The column of a brass-look desk lamp starts with this foot piece, which leads from the wide base up to a slimmer baluster. All heights are from its underside.

- Below: the flat crown of a thin brass shell, about 52 mm across.
- Above: the baluster's flat face, 32.4 mm across, at 26 mm. Its spigot, 19.9 mm in diameter and 8 mm long, points down and centres it.
- An M10 tube runs through on the axis and clamps the stack with 3,000 N.
- A 4 mm dowel stands 7.2 mm up out of the shell, 10.5 mm behind the axis, and must stop the piece from turning.
- A hand leaning on the lamp bends the column with 11 N m.
- In full view; scratches are polished out and must not show another metal.
- Number needed: 3,000 a year.

Clamping and bending pass through the two flat faces, so these must be square and the metal between them thick. The collar is turned from C360 brass bar, which cuts cleanly and stays brass however often it is polished.

It spreads from 31.6 mm at the top, close to the baluster's 32.4 mm, to 56 mm at the foot. The wide foot covers the shell's flat crown. Between them run two coves and two beads, with hollow radii of 9 and 11.5 mm that a round-nosed tool can follow.

The socket for the spigot is 20 mm across and 8.5 mm deep. The extra 0.5 mm makes the faces meet before the spigot bottoms, and at least 5.6 mm of wall remains round it. A 10.5 mm bore clears the tube. The dowel's hole is blind, 4.2 mm across and 8 mm deep, and ends well below the socket's floor.

The model, in FreeCAD:

```python
"""Collar."""

from math import copysign, radians, sqrt, tan
import FreeCAD as App
import Part
from FreeCAD import Vector

TUBE_HOLE = 10.5
CHAMFER = 0.5  # on the socket's mouth
DRILL_POINT = 118
COLLAR_H = 26
SPIGOT_D = 20
SOCKET_H = 8.5
COLLAR = [(28, 0), (27.4, 1.4, 1.5), (23.3, 6.5, -9), (24.7, 9.5, 4), (22.1, 11.5, 2.2), (21.3, 14.1, 1.5), (15.8, COLLAR_H, -11.5)]
PIN_Y = 10.5
PIN_HOLE = 4.2
PIN_DEPTH = 8


def point_height(d):
    return d / 2 / tan(radians(DRILL_POINT / 2))


def drilled(d, depth):
    """What a twist drill takes away, from z = 0 up."""
    point = Part.makeCone(d / 2, 0, point_height(d), Vector(0, 0, depth))
    return Part.makeCylinder(d / 2, depth).fuse(point)


def radius_arc(start, end, radius):
    """An arc in the XZ plane, bulging outwards for a positive radius."""
    chord = end - start
    sag = abs(radius) - sqrt(radius**2 - (chord.Length / 2) ** 2)
    outward = Vector(chord.z, 0, -chord.x).normalize()
    middle = (start + end) * 0.5 + outward * copysign(sag, radius)
    return Part.Arc(start, middle, end).toShape()


def collar_section():
    bottom = Vector(0, 0, 0)
    top = Vector(0, 0, COLLAR_H)
    point = Vector(COLLAR[0][0], 0, COLLAR[0][1])
    edges = [Part.makeLine(bottom, point)]
    for x, z, radius in COLLAR[1:]:
        end = Vector(x, 0, z)
        edges.append(radius_arc(point, end, radius))
        point = end
    edges.append(Part.makeLine(point, top))
    edges.append(Part.makeLine(top, bottom))
    return Part.Face(Part.Wire(edges))


collar = collar_section().revolve(Vector(0, 0, 0), Vector(0, 0, 1), 360)
collar = collar.cut(Part.makeCylinder(TUBE_HOLE / 2, COLLAR_H))
collar = collar.cut(Part.makeCylinder(SPIGOT_D / 2, SOCKET_H, Vector(0, 0, COLLAR_H - SOCKET_H)))
collar = collar.cut(
    Part.makeCone(SPIGOT_D / 2, SPIGOT_D / 2 + CHAMFER, CHAMFER, Vector(0, 0, COLLAR_H - CHAMFER))
)
collar = collar.cut(drilled(PIN_HOLE, PIN_DEPTH).translated(Vector(0, PIN_Y, 0)))

result = collar.removeSplitter()
Part.show(result)
```
